- Keeps the inner rings of a robot wheel's two 6204 ball bearings apart.
- The axle is 20 mm. At assembly it is pressed through both inner rings, with the far ring held by a sleeve. About 2 kN must pass from the near ring to the far one without going through the balls.
- The inner rings are 28.6 mm across at their faces.
- Round this part lies a fixed ring with a 40 mm bore and a length of 5 mm, between the outer rings. The bearings must get neither play nor preload from the pair.
- It turns with the axle, at up to 150 rpm, in grease behind a seal.
- Two per robot, 100 a year.

The length has to equal the outer ring's 5 mm, or tightening the pair would load the balls. So it is turned from 6061-T6 tube, parted off, and faced to length. At the usual ±0.1 mm the two rings could differ by 0.2 mm, so each pair must be matched in length to within 0.02 mm.

The bore is 20.2 mm. It slides over the axle and adds no press force, yet stays close to centre. The outside is 27 mm, which keeps the face's outer edge on the 28.6 mm rings and clear of the standing ring round it by 6.5 mm.

That leaves a wall of 3.4 mm. One end has 0.5 mm chamfers, and its face runs from 21.2 to 26 mm. The bearing ring's bore is rounded by 1 mm, so the two touch only from 22 mm outward, on about 150 mm². At 2 kN this is 13 MPa, far below what the aluminium bears, so steel isn't needed.

CAD program (CadQuery, mm):

```python
"""Inner spacer. Between the inner rings of the wheel bearings, so that the axle is pressed in without loading the balls"""

import cadquery as cq

BEARING = {6001: (12, 17.1, 28, 8), 6201: (12, 18.4, 32, 10), 6204: (20, 28.6, 47, 14)}  # bore, inner ring, outside, width
LEAD_IN = 0.5
SPACER_L = 5
AXLE_D = BEARING[6204][0]
COLLAR_D = 28

bore = AXLE_D + 0.2
outside = COLLAR_D - 1

sleeve = (
    cq.Workplane("XY")
    .circle(outside / 2)
    .circle(bore / 2)
    .extrude(SPACER_L)
    .faces(">Z")
    .edges()
    .chamfer(LEAD_IN)
)

result = sleeve
```
